All supplies of a robot arm enter through one plate behind its base. Positions are in mm from the plate's centre: x to the arm's left, z up.

- It closes a window 68 wide and 80 high in a cast cover, which has M4 threads at x ±40.5, z −36, 0 and 36. A gasket lies between.
- Power socket at (0, −22): body 47 × 23, flange 66 × 34, M3 screws at ±29 and ±12 from its middle.
- Screw-in sockets: M20×1.5 at (−18, 22), M12×1 at (22, 30) and (22, 9).
- Air fitting M10×1 at (2, 5).
- An M4 earth screw from inside at (−22, 2).
- Plugs are pushed and pulled by hand; coolant splash.
- Yearly need: 1,500.

Everything here is a hole in a flat sheet, so I laser-cut it from 5052-H32 aluminium, then tap it in a jig and paint it. A cast panel would need a die and still the same tapping.

The thickness is 4 mm because the sockets screw straight into the plate: that gives four turns of the 1 mm threads and eight of the power socket's M3. No nuts have to be held behind it.

The plate measures 94 × 104 mm with 14 mm corners. It overlaps the window by 13 mm at the sides and 12 mm above and below, which leaves a band for the gasket and the six M4 clearance holes. The power cutout is 48 × 24, half a millimetre clear of the socket all round.

The part in CadQuery (millimetres):

```python
"""Connector plate, drawn where it stands in the arm: x runs forward from the base's upright axis, y to the left, z up from the mounting face.

The brief's x is y here, and its zero lies at y 0, z 91. The outer face is at x -246.5 and looks toward -x.
"""

import cadquery as cq

BOX_END = -242
CLEARANCE = {4: 4.5}
SEAM = 0.5


def grid(us, vs):
    return [(u, v) for u in us for v in vs]


PANEL_SIZE = ((-47, 47), (39, 143))
PANEL_SHEET = 4
PANEL_FACE = BOX_END - SEAM - PANEL_SHEET
PANEL_SCREWS = grid((-40.5, 40.5), (55, 91, 127))  # M4, clearance holes
POWER_AT = (0, 69)
POWER_CUTOUT = (48, 24)
POWER_SCREWS = [(POWER_AT[0] + y, POWER_AT[1] + z) for y, z in grid((-29, 29), (-12, 12))]  # M3, tapped through
PANEL_PORTS = {"data": ((-18, 113), 20), "probe": ((22, 121), 12), "network": ((22, 100), 12), "air": ((2, 96), 10)}  # place, thread
PANEL_EARTH = [(-22, 93)]  # M4, tapped through


def make_connector_plate():
    (y0, y1), (z0, z1) = PANEL_SIZE
    outer_face = cq.Workplane("YZ", origin=(PANEL_FACE, 0, 0))

    power_cutout = (
        outer_face.moveTo(*POWER_AT)
        .rect(*POWER_CUTOUT)
        .extrude(PANEL_SHEET)
        .edges("|X")
        .fillet(2)
    )
    plate = (
        outer_face.moveTo((y0 + y1) / 2, (z0 + z1) / 2)
        .rect(y1 - y0, z1 - z0)
        .extrude(PANEL_SHEET)
        .edges("|X")
        .fillet(14)
        .cut(power_cutout)
    )

    holes = [([place], thread) for place, thread in PANEL_PORTS.values()]
    holes += [(PANEL_SCREWS, CLEARANCE[4]), (POWER_SCREWS, 3), (PANEL_EARTH, 4)]
    for places, diameter in holes:
        plate = plate.cut(outer_face.pushPoints(places).circle(diameter / 2).extrude(PANEL_SHEET))
    return plate


result = make_connector_plate()
```
